Solar wing panels on a spacecraft are sandwiches, and this is the sheet bonded to either face of a 20 mm core, 12 sheets a year. With the panel's centre as datum, the core measures 1,150 by 2,440 mm; four spools with 28 mm necks pass through at x 325 and −445, y ±290, and on one face two spring catches 46 wide lie on the hinges at y ±570 and reach in to x 551 or, on panels that are turned round, to x −551. Open, the wing bends with up to 230 N·m, which enters a panel through two hinge leaves at each end, 62 wide and bonded between the sheets, and the wing swings between sunlight and shade on every orbit.

The faces of a sandwich carry its bending as pull and push. Once it has spread, that is little: 230,000 / 20.9 = 11 kN over 2,440 × 0.91 gives 5 MPa. At the inner end of a hinge leaf it has yet to spread: half of it, 5.5 kN, on 62 × 0.91 gives up to 98 MPa, about half of the 193 at which 5052-H32 yields.

- I take 0.91 sheet in 5052-H32, cut by laser in one go. Strength would allow somewhat less, but a sheet half as thick could yield at the hinge leaves.
- The price is mass: 2.8 m² of it weighs 6.8 kg, so this is the first place to look if the wing must become lighter.
- The four spool holes are 28.4, which centres the sheet on the necks when it is bonded.
- Four notches, 48 wide and 25 deep, leave the two catches free to lift at whichever end they come, with 1 mm round them. Their inner corners are rounded by 3 so that no crack starts there.
- The pattern of notches is the same at both ends, and the sheet has no handed side, so one cut serves front and back.

The model, in build123d:

```python
"""Panel skin."""

import math
from functools import cache
from build123d import *

POST_Y = 290
POST_ZS = (5130, 5900)
WING_Z = 5640
ROOT_X = 830
FOLD_X = 1240
FOLD_PITCH = 1190
CHORD = 2440
FOLD_GAP, FOLD_OFFSET, HINGE_Y = 40, 18, 570
CORE_T = 20
SKIN_T = 0.91
CATCH_HALF = 23
CATCH_XS = (-44, 19)
SPOOL_NECK_D = 28


def grid(xs, ys, z=0):
    return [Pos(x, y, z) for x in xs for y in ys]


def both(size):
    return -size, size


def outline(corners, plane=Plane.XY):
    """A face through corners (u, v), or (u, v, radius) where one is rounded."""
    runs = []
    for before, corner, after in zip([corners[-1], *corners], corners, [*corners[1:], corners[0]]):
        at = Vector(*corner[:2])
        if len(corner) < 3 or not corner[2]:
            runs.append([at])
            continue
        back, ahead = (Vector(*before[:2]) - at).normalized(), (Vector(*after[:2]) - at).normalized()
        half = math.acos(back.dot(ahead)) / 2
        reach, sag = corner[2] / math.tan(half), corner[2] / math.sin(half) - corner[2]
        runs.append([at + back * reach, at + (back + ahead).normalized() * sag, at + ahead * reach])
    edges = []
    for run, following in zip(runs, [*runs[1:], runs[0]]):
        if len(run) == 3:
            edges.append(Edge.make_three_point_arc(*run))
        if (following[0] - run[-1]).length > 1e-6:
            edges.append(Edge.make_line(run[-1], following[0]))
    return plane * Face(Wire(edges))


def pad(corners, start, end, plane=Plane.XY, mode=Mode.ADD):
    """Extrudes an outline from start to end along the plane's normal."""
    extrude(outline(corners, plane.offset(start)), end - start, dir=plane.z_dir, mode=mode)


YOKE_LENGTH, PANEL_LENGTH = FOLD_X - ROOT_X, FOLD_PITCH - FOLD_GAP
TIES = grid([WING_Z + YOKE_LENGTH - FOLD_PITCH / 2 - z for z in POST_ZS], both(POST_Y))  # the spools; with the wing folded they lie in line over the spacecraft's hold-down posts, as every second panel is turned round


def fold_seats(length):
    """The places of the two hinges at one end, that length from the panel's centre; their axis lies FOLD_OFFSET below its middle plane."""
    return [Pos(length, y, -FOLD_OFFSET) for y in both(HINGE_Y)]


def panel_blank(thickness, tie_hole, margin=0):
    with BuildPart() as blank:
        with BuildSketch():
            RectangleRounded(PANEL_LENGTH - 2 * margin, CHORD - 2 * margin, 6)
            with Locations(TIES):
                Circle(tie_hole / 2, mode=Mode.SUBTRACT)
        extrude(amount=thickness / 2, both=True)
    return blank.part


def panel_skin(ends):
    """Notched for the catches."""
    root, half = CATCH_XS[0] - 1, CATCH_HALF + 1
    with BuildPart() as skin:
        add(panel_blank(SKIN_T, SPOOL_NECK_D + 0.4))
        for seat in (Rot(0, 0, half_turn) * seat for half_turn in ends for seat in fold_seats(FOLD_PITCH / 2)):
            pad([(0, -half), (0, half), (root, half, 3), (root, -half, 3)], 0, 3 * CORE_T, Plane(seat), Mode.SUBTRACT)
    return skin.part


@cache
def make_panel_skin():
    return panel_skin((0, 180))


result = make_panel_skin()
```
